At each oil change the mechanic looks at the teeth of the last gear wheel through a window in the side of the gear case. I need what closes that window, 600 a year.

Everything is measured from the window's middle. The window is 76 mm wide and 36 mm high with 11 mm corners, in a machined, upright iron face. Four M8 threads, 16 mm deep, lie at ±51 mm across and ±22 mm up and down. The flat face is about 130 mm wide and runs from 35 mm above the middle to 37 mm below. A 0.5 mm oiled paper gasket goes between.

Oil stands 42 mm above the middle, so the whole window is submerged while the machine works. It must not weep, and must survive being taken off several times a year with ordinary spanners. Outside there is dust and some damp.

Oil pressure hardly counts here: 60 mm of oil above the window's lower edge gives 870 × 9.8 × 0.06 = 510 Pa. What matters is that the paper stays squeezed between screws 102 mm apart. That asks for a stiff, flat plate, so I use 10 mm S235. At 5 mm it would bend eight times as far under the same screws.

The plate is 124 × 68 mm with 10 mm corners, and fits on the machined face. It overlaps the window by 24 mm at the sides and by 16 mm above and below. Between each screw hole and the line of the window's side, 8.5 mm is left for sealing.

The outline is laser cut and the four 9 mm holes are drilled. M8 × 25 bolts with spring washers reach about 12 mm into the iron. A flat plate needs no forming and no machined recess, and can go back either way up.

The model, in OpenSCAD:

```openscad
// Side cover. Comes off at an oil change, to look at the spindle wheel's teeth.

$fn = 96;

CLEAR_8 = 9;  // ISO 273
COVER_W = 124;
COVER_H = 68;
COVER_T = 10;
COVER_R = 10;
COVER_SCREWS = [for (y = [-51, 51], z = [-22, 22]) [y, z]];

module cover_outline() {
    difference() {
        offset(r = COVER_R)
            square([COVER_W - 2 * COVER_R, COVER_H - 2 * COVER_R], center = true);
        for (p = COVER_SCREWS)
            translate(p)
                circle(d = CLEAR_8);
    }
}

linear_extrude(height = COVER_T)
    cover_outline();
```
